Battery cover in the top of a toy robot's helmet; 200,000 a year. It opens only with a tool, and its screw must stay in it. Styled like the head of a big slotted screw.

Datum: centre plane x = 0; the waist axis, y backward; the battery tray's rim z = 0.
- Opening: x ±24.5, y -29.5 to 43, its rear edge an arc from y 33 at the sides. A notch for the tongue in the middle of its front edge, 5.8 wide there and 5.6 at its end, y -36.5.
- Outer skin: a ball of radius 44.5 about y 10.5, z -24.7, flattening forward to z 8 at the middle of the front edge.
- Shelves at z 1.55, outside x ±22.7, y -20 to 25. Front ledge at z 3.5, y -31.6 to -25.4.
- Hood ahead of the opening: pocket 5.3 wide, reaching to y -36.4, ceiling z 9.2.
- M2 threaded insert at y 37, top at z 0. Screw M2 x 6 with a 4.4 mm retaining washer, 0.5 thick.
- Three AA cells, tops up to z -0.5.

One screw is enough if the front hooks in. A tongue goes under the hood, a block 4.8 mm wide on a strip of the lid's skin, and the lid then swings down to the screw at the rear. With no more than the usual play in the notch, the strip would be 5.4 mm wide at the hood's rear edge, y -33, and 5.3 at its tip, and would bind in the pocket of 5.3. So it is narrowed to 5.0 mm from y -32.5 forward, which gives it 0.15 mm of play a side. It is moulded in ABS, 1.5 mm thick, and follows the helmet's skin with 0.15 mm of play at the sides.

The lid must not sag when a child presses on it. Skirts along both sides stand on the shelves, a lip behind the front edge lies on the ledge, and the screw's well stands on the tray itself, so tightening doesn't bend the skin. Two cross ribs come down to z 0, at least 0.5 mm above the cells, and keep them from jumping out of their places.

The screw head seats 2 mm above the tray in a 4.7 mm well. A recess under the well, 4.6 mm across and 0.6 deep, takes the washer that holds the screw captive.

The crown is a boss 33 mm across, raised by 0.3 mm inside a shallow groove. Its slot is about 24.6 x 4.1 mm at the mouth, narrows to 24.4 x 3.8 mm and has its own floor, so the cells stay covered.

The model, in build123d:

```python
"""Crown lid. Here z counts from the ground: the battery tray's rim, the brief's z = 0, lies at z = 131. x and y are the brief's."""

import functools
import math
from bisect import bisect
from itertools import accumulate
from build123d import *

WALL, THIN, RIB = 1.5, 1.4, 1.2  # big shells, small shells, ribs
DRAFT = 0.7
PLAY = 0.15  # a side, between mouldings that slip together
WELL_D = 4.7
WASHER_T = 0.5
BALL_Y, BALL_Z, BALL_R = 10.5, 106.3, 44.5
VISOR_Y = -41.2
VISOR_Z = 108
VISOR_TILT = 10
HELMET_ROWS = [  # y, tilt, top, bottom, half width, half length of the flat crown
    (VISOR_Y - 0.2, VISOR_TILT, 136.8, 79.2, 45.6, 16.5),
    (-34, 8, 137.4, 78.5, 45.5, 16),
    (-26.5, 6, 139, 77, 45.1, 14),
    (-19, 4, 141.5, 74, 44.7, 11),
    (-11.5, 2, 144.9, 69, 44.4, 7),
    (-4, 0, 148.2, 64.3, 44.4, 3),
    (3, 0, 150.1, 62.4, 44.3, 0.6)]
LID_HALF, LID_FRONT, LID_CORNER, LID_BACK = 24.5, -29.5, 33, 43
CROWN_Y, CROWN_R, CROWN_RISE, CROWN_GROOVE = 1, 16.5, 0.3, 1.2
SLOT_L, SLOT_W, SLOT_ANGLE, SLOT_FLOOR = 25, 4.4, -46, 145.2
HOOD_BACK = -33
HOOD_TOP = 141.6
TONGUE_HALF, TONGUE_TIP = 2.9, -36.5
LID_SCREW_Y, LID_RIBS = 37, (-13, 18)
TRAY_TOP = 131
SHELF_X = 22.7
SHELF_TOP = TRAY_TOP + PLAY + THIN
LEDGE_TOP = 134.5
LID_SCREW_D = 2
KEEPER_D, LID_SEAT = 4.4, 2  # the washer that keeps the screw in the lid; the head's seat above the tray


def polar(r, angle, at=(0, 0)):
    return (at[0] + r * math.cos(math.radians(angle)), at[1] + r * math.sin(math.radians(angle)))


XY, YZ = Plane.XY, Plane.YZ


def polygon(corners):
    """A polygon; a third number rounds that corner."""
    points = [c[:2] for c in corners]
    if sum(a[0] * b[1] - a[1] * b[0] for a, b in zip(points, points[1:] + points[:1])) < 0:
        points.reverse()
    with BuildSketch() as sketch:
        Polygon(*points, align=None)
        for corner in corners:
            if len(corner) > 2:
                fillet(sketch.vertices().sort_by_distance((*corner[:2], 0))[0], corner[2])
    return sketch.face()


def rect(x0, x1, y0, y1, r=0):
    return polygon([(x, y, r) if r else (x, y) for x, y in ((x0, y0), (x1, y0), (x1, y1), (x0, y1))])


def both_sides(half):
    return [*half, *((-c[0], *c[1:]) for c in reversed(half) if c[0])]


def oval(length, width, at=(0, 0), angle=0):
    with BuildSketch() as sketch:
        with Locations(at):
            SlotOverall(length, width, rotation=angle)
    return sketch.face()


def prism(plane, face, start, end, draft=DRAFT):
    """The face, laid on the plane at height start and drawn to end; it narrows toward end."""
    laid, way = plane.offset(start) * face, plane.z_dir * math.copysign(1, end - start)
    if laid.normal_at().dot(way) < 0:
        laid = -laid
    return Solid.extrude_taper(laid, way * abs(end - start), draft) if draft else Solid.extrude(laid, way * abs(end - start))


def peg(plane, at, d, start, end, draft=DRAFT):
    """A round boss or core pin, d across at its end and wider toward its start."""
    base = Plane(plane.from_local_coords((*at, start)), x_dir=plane.x_dir, z_dir=plane.z_dir * math.copysign(1, end - start))
    length = abs(end - start)
    if not draft:
        return Solid.make_cylinder(d / 2, length, base)
    return Solid.make_cone(d / 2 + length * math.tan(math.radians(draft)), d / 2, length, base)


def clipped(shape, room, less=()):
    """What lies of a rib or boss inside a shell."""
    with BuildPart() as part:
        add(shape)
        if less:
            add(list(less), mode=Mode.SUBTRACT)
        add(room, mode=Mode.INTERSECT)
    return part.part


def spline_through(fine, ways, count=24):
    """A spline through evenly spaced points of a finely divided curve."""
    run = [0, *accumulate((b - a).length for a, b in zip(fine, fine[1:]))]
    spots = [(bisect(run, s := run[-1] * k / count) - 1, s) for k in range(1, count)]
    points = [fine[0], *(fine[i] + (fine[i + 1] - fine[i]) * ((s - run[i]) / (run[i + 1] - run[i])) for i, s in spots), fine[-1]]
    return Edge.make_spline(points, [Vector(w).normalized() * (run[-1] / count) for w in ways], parameters=list(range(count + 1)), scale=False)


def arch(plane, height, right, left, full=(2, 2), flat=0, count=24):
    """A section that stands on the plane's x axis, from +right over the height to -left. Its flanks lean in by the draft."""
    lean, fine = math.tan(math.radians(1)), [Vector(right, 0)]
    for k in range(1, 200):
        turn, side = k * math.pi / 200, k > 100
        rise = flat + (height - flat) * math.sin(turn) ** (2 / full[side])
        fine.append(Vector(math.copysign(abs(math.cos(turn)) ** (2 / full[side]), math.cos(turn)) * ((right, left)[side] - lean * rise), rise))
    fine.append(Vector(-left, 0))
    return plane * Wire([spline_through(fine, [(-lean, 1), (-lean, -1)], count), Edge.make_line(fine[-1], fine[0])])


@functools.cache
def helmet(wall=0.0, lip=0.0):
    """The left half of the helmet."""
    sections = []
    for k, (y, tilt, top, low, half, flat) in enumerate(HELMET_ROWS):
        a, b = HELMET_ROWS[max(k - 1, 0)], HELMET_ROWS[min(k + 1, len(HELMET_ROWS) - 1)]
        up, down = (abs(z - VISOR_Z) / math.cos(math.radians(tilt)) - wall * math.hypot(1, (b[i] - a[i]) / (b[0] - a[0])) for i, z in ((2, top), (3, low)))
        plane = Plane((0, y + lip * (k == 0), VISOR_Z), x_dir=(0, *polar(1, 90 + tilt)), z_dir=(-0.01 * (k == 0), *polar(1, tilt)))  # the rim has draft
        sections.append(arch(plane, half - wall, up, down, flat=flat))
    for angle in (0, 10, 20, 30, 40, 50, 60, 70, 79, 87):
        r, y = polar(BALL_R - wall, angle)
        sections.append(arch(Plane((0, BALL_Y + y, BALL_Z), x_dir=(0, 0, 1), z_dir=(0, 1, 0)), r, r, r))
    return Solid.make_loft(sections)


@functools.cache
def whole(skin, wall):
    """Both halves of the helmet."""
    with BuildPart() as part:
        add([skin(wall), skin(wall).mirror(YZ)])
    return part.part


def lid_outline(gap):
    with BuildSketch() as sketch:
        with BuildLine():
            half, front, tongue = LID_HALF - gap, LID_FRONT + gap, TONGUE_HALF - gap
            Polyline(*both_sides([(tongue - 0.1, TONGUE_TIP + 3 * gap), (tongue, front), (half, front + 0.4), (half, LID_CORNER - 2 * gap)])[:4])
            ThreePointArc((half, LID_CORNER - 2 * gap), (0, LID_BACK - 2 * gap), (-half, LID_CORNER - 2 * gap))
            Polyline((-half, LID_CORNER - 2 * gap), (-half, front + 0.4), (-tongue, front), (0.1 - tongue, TONGUE_TIP + 3 * gap), (tongue - 0.1, TONGUE_TIP + 3 * gap))
        make_face()
    return sketch.face()


crown, screw, inside = (0, CROWN_Y), (0, LID_SCREW_Y), whole(helmet, WALL / 2)
top = BALL_Z + BALL_R + 3
with BuildPart() as lid:
    add(prism(XY, lid_outline(PLAY), TRAY_TOP, top, 0))
    add(whole(helmet, 0.0), mode=Mode.INTERSECT)
    add(peg(XY, crown, 2 * (CROWN_R + CROWN_GROOVE), TRAY_TOP, top, 0) - whole(helmet, 0.6), mode=Mode.SUBTRACT)
    add(clipped(peg(XY, crown, 2 * CROWN_R - 0.4, TRAY_TOP + 5, top, 2), whole(helmet, -CROWN_RISE)))
    add(whole(helmet, WALL), mode=Mode.SUBTRACT)
    # the slot in the crown's boss
    add(clipped(prism(XY, oval(SLOT_L + 2 * THIN, SLOT_W + 2 * THIN, crown, SLOT_ANGLE), top, SLOT_FLOOR - THIN), inside))
    add(prism(XY, oval(SLOT_L, SLOT_W, crown, SLOT_ANGLE), top, SLOT_FLOOR, 2), mode=Mode.SUBTRACT)
    # the tongue's strip is narrowed for the hood's pocket, which is 0.25 a side narrower than the notch's wide end
    add([prism(XY, rect(*sorted((s * (TONGUE_HALF - 0.25 - PLAY), s * 4)), TONGUE_TIP - 1, HOOD_BACK + 0.5), TRAY_TOP, top, 0) for s in (-1, 1)], mode=Mode.SUBTRACT)
    # tongue, the lip and skirts that lie on the shells, ribs over the cells and the screw's well
    add(prism(XY, rect(-TONGUE_HALF + 0.5, TONGUE_HALF - 0.5, TONGUE_TIP + 0.7, HOOD_BACK), HOOD_TOP - 4.6, HOOD_TOP - THIN - 0.1, 3))
    add(clipped(prism(XY, rect(1.5 - LID_HALF, LID_HALF - 1.5, LID_FRONT + 0.8, LID_FRONT + 2.2), HOOD_TOP, LEDGE_TOP, 0.55), inside))
    over_shelf = [prism(XY, rect(*sorted((s * (SHELF_X - 2 * PLAY), s * 30)), -40, 40), TRAY_TOP - 1, SHELF_TOP, 0) for s in (-1, 1)]
    for y in LID_RIBS:
        add(clipped(prism(XY, rect(0.5 - LID_HALF, LID_HALF - 0.5, y - 0.75, y + 0.75), top, TRAY_TOP, 0.55), inside, over_shelf))
    for s in (-1, 1):
        add(clipped(prism(XY, rect(*sorted((s * (LID_HALF - 1.8), s * (LID_HALF - 0.3))), LID_RIBS[0] - 1, LID_RIBS[1] + 1), SLOT_FLOOR, SHELF_TOP, 0.55), inside))
    add(clipped(peg(XY, screw, WELL_D + 2 * RIB, top, TRAY_TOP), inside))
    add([peg(XY, screw, WELL_D, top, TRAY_TOP + LID_SEAT), peg(XY, screw, LID_SCREW_D + 0.3, top, TRAY_TOP - 1, 0), peg(XY, screw, KEEPER_D + 0.2, TRAY_TOP - 1, TRAY_TOP + WASHER_T + 0.1, 0)], mode=Mode.SUBTRACT)

result = lid.part
```
